A door gripper has an upright that tilts on a pivot at the end of its arm, and this piece carries the two adjustable stops that end the tilt. Measured from the pivot axis, it spans two stainless cheeks whose inner faces are 78 mm apart and which reach 25 mm above and below the axis. The stop bolts are M10 with 30 mm studs and 5 mm lock nuts; they lie along the arm, midway between the cheeks, 30 mm above and 30 mm below the axis. Only one is loaded at a time, with 3 kN along the bolt from the tilt drive, or about 6 kN if the door is knocked at that moment. There is room from 52 to 99 mm behind the axis. The hall is humid, and 12 are needed a year.

The bolts lie outside the cheeks' height, so the bridge is a cross: a body between the cheeks and an ear up and down. I laser-cut it from 10 mm 304 plate, which gives the M10 threads one diameter of engagement without a welded nut. The threads are tapped after welding, so heat can't distort them.

The body is 32 mm high, which leaves 9 mm of cheek above and below for the weld. At 6 kN, with its ends welded fast, it bends to 6,000 × 78 / 8 / 533 = 110 MPa, and the bolt's 30 mm offset twists it to 104 MPa of shear. Together that is about 210 MPa, against a yield of 215, so the knock is to be tested. Each ear is 26 mm wide and bends over 14 mm: 6,000 × 14 / 433 = 194 MPa. Radii of 6 mm ease the inner corners, where ear and body meet.

The part in CadQuery (millimetres):

```python
"""Stop bridge, drawn lying flat.

x runs from cheek to cheek, y up from the pivot axis, and z toward the pivot from the rear face,
which stands 68 behind the axis.
"""

import cadquery as cq

cheek_gap = 78
bridge_t = 10
stop_z = 30
stop_thread = 10

stop_holes = [(0, stop_z), (0, -stop_z)]

ear, body, tip = 13, 16, stop_z + 13

# the ears, rounded at their tips
ears = cq.Workplane("XY").rect(2 * ear, 2 * tip).extrude(bridge_t).edges("|Z").fillet(12)

# the body across the cheeks, blended into the ears
bridge = (
    cq.Workplane("XY")
    .rect(cheek_gap, 2 * body)
    .extrude(bridge_t)
    .union(ears)
    .edges("|Z")
    .edges(cq.selectors.BoxSelector((-ear - 1, -body - 1, -1), (ear + 1, body + 1, bridge_t + 1)))
    .fillet(6)
)

bridge = (
    bridge.faces(">Z")
    .workplane(origin=(0, 0, bridge_t))
    .pushPoints(stop_holes)
    .hole(stop_thread)
)

result = bridge
```
